A glass code disc, 33 mm across, 1 mm thick and with a 14 mm bore, has to ride on the end of a motor shaft at up to 5000 rpm; this piece joins the two. Take zero at the outer face of the rear bearing's inner ring. The shaft's stub is 7.99 mm thick, ends at 5.75 mm and has an M3 thread in its end.

A shim, 14 mm outside and chosen from 0.1 to 0.5 mm, lies on the ring. The disc's underside must come to 7.9 mm, 0.25 above a detector, and its pattern is centred by microscope before it is fixed. A support with a 17 mm hole surrounds the shaft up to 5.75, and the detector's board, up to 6.75, comes within 10.5 mm of the axis. During setting the piece must be turned, held and tightened through a 13 mm hole in a board at 15.55. 100,000 a year.

Disc run-out comes straight from this part, so bore and seat must be true to each other. That calls for turning, from 6061-T6 bar, with the disc's seat cut while the hub is held in a collet.

The nose is 13 mm across and passes the 17 mm hole with 2 mm all round. With the middle shim of 0.3 mm the seat stands 7.6 mm above the nose, which brings the disc to 7.9; other shims take up 0.2 mm either way. The seat flange is 20 mm across, 0.5 mm clear of the detector's board, and gives the adhesive a ring 3 mm wide. The centring boss is 13.8 mm in a 14 mm bore, which leaves 0.1 mm all round for the microscope work.

The 8 mm bore is 6 mm deep, so the stub doesn't touch its floor and the M3 screw clamps the nose on the shim. Two 1.6 mm holes, 9.8 mm apart, take a hollow pin spanner that fits through the board while a key reaches the screw.

CAD program (build123d, mm):

```python
"""Encoder hub. z = 0 is the nose's face, which the middle shim holds 0.3 above the bearing's inner ring; +z points to the disc."""

from build123d import *

FLANGE_T = 6.5
METRIC = {2.5: (0.45, 2.05, 2.9), 3: (0.5, 2.5, 3.4), 5: (0.8, 4.2, 5.5)}
BODY_L = 66
BRACKET_T = 4.5
RECESS_DEPTH = 1.5
NIP = 0.25  # the rear bearing stands so far above the floor of the recess in its bracket
STUB_D = 8
OPTICAL_GAP = 0.25
SHIM_T = 0.3
HUB_D, HUB_FLANGE_D, HUB_FLANGE_T, HUB_SEAT_H, HUB_BORE_L = 13, 20, 1.2, 1.6, 6
SPANNER_PITCH, SPANNER_D, SPANNER_DEPTH = 9.8, 1.6, 2.2
DISC_BORE = 14
DISC_PLAY = 0.2
DECK_H = 6
DETECTOR_BOARD_T = 1
CHIP_T = 0.9
Z_BRACKET = FLANGE_T + BODY_L
Z_FLOOR = Z_BRACKET + BRACKET_T - RECESS_DEPTH
Z_RETAINER = Z_FLOOR + NIP
Z_DECK = Z_FLOOR + DECK_H
Z_DETECTOR = Z_DECK + DETECTOR_BOARD_T
Z_HUB, Z_DISC = Z_RETAINER + SHIM_T, Z_DETECTOR + CHIP_T + OPTICAL_GAP
HUB_SEAT_AT = Z_DISC - Z_HUB
HUB_L = HUB_SEAT_AT + HUB_SEAT_H


def grid(pitch_x, pitch_y, count_x, count_y):
    return [((i - (count_x - 1) / 2) * pitch_x, (j - (count_y - 1) / 2) * pitch_y) for i in range(count_x) for j in range(count_y)]


SPANNER_HOLES = grid(SPANNER_PITCH, 0, 2, 1)


def turned(outline):
    """A solid of revolution about Z from (radius, z) corners."""
    with BuildPart() as solid:
        with BuildSketch(Plane.XZ):
            Polygon(*outline, align=None)
        revolve(axis=Axis.Z)
    return solid.part


def drilled_hole(d, depth):
    """A blind hole into -Z, with the drill's point."""
    return turned([(0, 0), (d / 2, 0), (d / 2, -depth), (0, -depth - 0.3 * d)])


def hub_outside():
    """(radius, z) from the nose, which clamps the shim on the rear bearing's inner ring, to the top."""
    r, flange, seat, under = HUB_D / 2, HUB_FLANGE_D / 2, (DISC_BORE - DISC_PLAY) / 2, HUB_SEAT_AT - HUB_FLANGE_T
    return [(r - 0.3, 0), (r, 0.3), (r, under), (flange, under), (flange, HUB_SEAT_AT), (seat, HUB_SEAT_AT), (seat, HUB_L - 0.3), (seat - 0.3, HUB_L)]


bore, clear = STUB_D / 2, METRIC[3][2] / 2
with BuildPart() as hub:
    add(turned([*hub_outside(), (clear, HUB_L), (clear, HUB_BORE_L), (bore, HUB_BORE_L), (bore, 0.3), (bore + 0.3, 0)]))
    # A hollow pin spanner turns and holds the hub by these, while the key reaches its screw
    with Locations(*[(x, y, HUB_L) for x, y in SPANNER_HOLES]):
        add(drilled_hole(SPANNER_D, SPANNER_DEPTH), mode=Mode.SUBTRACT)

result = hub.part
```
